- **Purpose:** guides one side of a press ram and takes up wear there.
- **Datum:** y = 0 on the ram's upright side face, outward positive; z = 0 at the top edge of the liner below; x = 0 at the middle of the way.
- **Ram:** ductile iron, 120 strokes of 270 a minute, up to 1.7 m/s, oiled. Its face spans z = −5 to 60. It may run 20 K warmer than the bed and is 756 wide, with 0.04 of play on its other side.
- **Bed wall:** leans outward by 5°, at y = 23.5 for z = 13 and y = 27.6 for z = 60. The way is 500 long.
- **Cap above:** underside at z = 60.1 next to the ram. It has a hole for one M12 x 100 draw screw at x = 0, y = 11, and M12 jack screws at x = ±170.
- **Load:** 105 kN sideways if the whole forming force falls on an outer station, on as little as 210 of length.
- **Wear to take up:** 1 mm. Needed: 40 a year.

The leaning wall invites a wedge. With a 5° back, letting the gib down by 12 mm moves its face 12 x tan 5° = 1.05 mm toward the ram, the wear asked for. It therefore starts at the top of its room, from z = 13 to 60, with 13 mm free below.

The gib is 499 mm long, and 23.4 mm thick at the bottom and 27.5 at the top. Its face stands 0.16 mm off the ram. Warming by 20 K widens the ram by 756 x 11e-6 x 20 = 0.17 mm, which the small play on the far side helps to absorb.

Tin bronze runs well on iron when oiled. The pressure stays modest: 105,000/(210 x 47) = 10.6 N/mm².

One M12 thread in the middle takes the draw screw. The jacks push on the plain top, so screw and jacks lock against each other. The gib is milled from bar, and its running face is scraped to fit.

CAD program (build123d, mm):

```python
"""Gib. The brief's datum lies at y = 377, z = 150 here; x is the same."""

import math
from build123d import *

RUN = 0.08
BED_TOP = 220
ADD, CUT = Mode.ADD, Mode.SUBTRACT
AXES = {"X": Vector(1, 0, 0), "Y": Vector(0, 1, 0), "Z": Vector(0, 0, 1)}
PITCH_OF = {4: 0.7, 5: 0.8, 6: 1, 8: 1.25, 10: 1.5, 12: 1.75, 16: 2, 20: 2.5, 24: 3, 30: 3.5, 36: 4}
CLEAR_OF = {4: 4.5, 5: 5.5, 6: 6.6, 8: 9, 10: 11, 12: 13.5, 16: 17.5, 20: 22, 24: 26, 30: 33, 36: 39}


def point(axis, along, u=0, v=0):
    """Across X, u and v are y and z; across Y, x and z; across Z, x and y."""
    return {"X": (along, u, v), "Y": (u, along, v), "Z": (u, v, along)}[axis]


def across(axis, along):
    return {"X": Plane.YZ.offset(along), "Y": Plane.XZ.offset(-along), "Z": Plane.XY.offset(along)}[axis]


def facing(way, x=0, y=0, z=0):
    """A place whose own z points that way."""
    return Location((x, y, z), {"+X": (0, 90, 90), "-X": (0, -90, -90), "+Y": (-90, 0, 180), "-Y": (90, 0, 0), "+Z": (0, 0, 0), "-Z": (180, 0, 0)}[way])


def polar(r, angle, about=(0, 0)):
    return about[0] + r * math.cos(math.radians(angle)), about[1] + r * math.sin(math.radians(angle))


def bearing_of(a, b):
    return math.degrees(math.atan2(b[1] - a[1], b[0] - a[0]))


def grid(us, vs):
    return [(u, v) for u in us for v in vs]


def both(n):
    return -n, n


def path(corners, closed=False):
    """Lines through corners (u, v) or (u, v, radius)."""
    runs = []
    for k, c in enumerate(corners):
        p, r = c[:2], c[2] if len(c) > 2 else 0
        if r:
            back, on = bearing_of(p, corners[k - 1]), bearing_of(p, corners[(k + 1) % len(corners)])
            half = ((on - back + 180) % 360 - 180) / 2
            leg = r / abs(math.tan(math.radians(half)))
            runs.append((polar(leg, back, p), polar(math.hypot(leg, r) - r, back + half, p), polar(leg, on, p)))
        else:
            runs.append((p,))
    with BuildLine() as line:
        for k, run in enumerate(runs):
            if (k or closed) and math.dist(runs[k - 1][-1], run[0]) > 1e-6:
                Line(runs[k - 1][-1], run[0])
            if len(run) == 3:
                ThreePointArc(*run)
    return line.wire()


def raise_face(axis, a, b, face, mode=ADD):
    with BuildSketch(across(axis, min(a, b))) as sketch:
        add(face)
    extrude(sketch.sketch, abs(b - a), dir=AXES[axis], mode=mode)


def prism(axis, a, b, corners, mode=ADD):
    raise_face(axis, a, b, Face(path(corners, True)), mode)


def boss(axis, a, b, d, *at, mode=ADD):
    with Locations(*[facing("+" + axis, *point(axis, (a + b) / 2, *p)) for p in at or [(0, 0)]]):
        Cylinder(d / 2, abs(b - a), mode=mode)


def bore(axis, a, b, d, *at):
    boss(axis, a, b, d, *at, mode=CUT)


class Screws:
    """A set of screws that point one way: their heads bear at seat, and the tapped piece begins at face."""

    def __init__(self, kind, d, length, way, seat, face, at):
        self.kind, self.d, self.length, self.seat, self.face, self.at = kind, d, length, seat, face, at
        self.way, self.axis, self.sign = way, way[1], int(way[0] + "1")
        self.name, self.hole, self.counterbore = f"{kind} M{d}x{length}", CLEAR_OF[d], round(1.5 * d + 3)

    def clear(self, sunk=0):
        bore(self.axis, self.seat, self.face, self.hole, *self.at)
        if sunk:
            bore(self.axis, self.seat, self.seat - self.sign * sunk, self.counterbore, *self.at)

    def tap(self, through=0):
        depth = through or self.length - self.sign * (self.face - self.seat) + (5.5 if self.d > 24 else 3.2) * PITCH_OF[self.d]  # room for the tap's lead
        bore(self.axis, self.face, self.face + self.sign * depth, self.d, *self.at)

    def places(self):
        return [facing("+-"[self.sign > 0] + self.axis, *point(self.axis, self.seat, *p)) for p in self.at]


HEX = "Hex bolt"
WAY_Y, WAY_Z, LINER, WAY_LENGTH, WAY_RELIEF = 380, 115, 15, 500, 1  # WAY_RELIEF: the liner below the gib stands back so far from the ram, and only carries it
WING = (145, 210)
WING_Y = WAY_Y - 2
GUIDE_TOP = BED_TOP + 45
GIB_PLAY = 0.2
GIB_ANGLE = 5
GIB_Z = (WING[0] + 18, WING[1])
GIB_Y = WAY_Y + 8
GIB_SCREWS = Screws(HEX, 12, 100, "-Z", GUIDE_TOP, GIB_Z[1], [(0, GIB_Y)])  # it draws the gib up, and locks it against the two jacks


def gib_back(z):
    """On the bed's slanted wall."""
    return WAY_Y + LINER + (z - WAY_Z + LINER) * math.tan(math.radians(GIB_ANGLE)), z


with BuildPart() as gib:
    prism("X", *both(WAY_LENGTH / 2 - 0.5), [*map(gib_back, GIB_Z), *grid([WING_Y + GIB_PLAY - RUN / 2 - WAY_RELIEF], GIB_Z[::-1])])
    GIB_SCREWS.tap()

result = gib.part
```
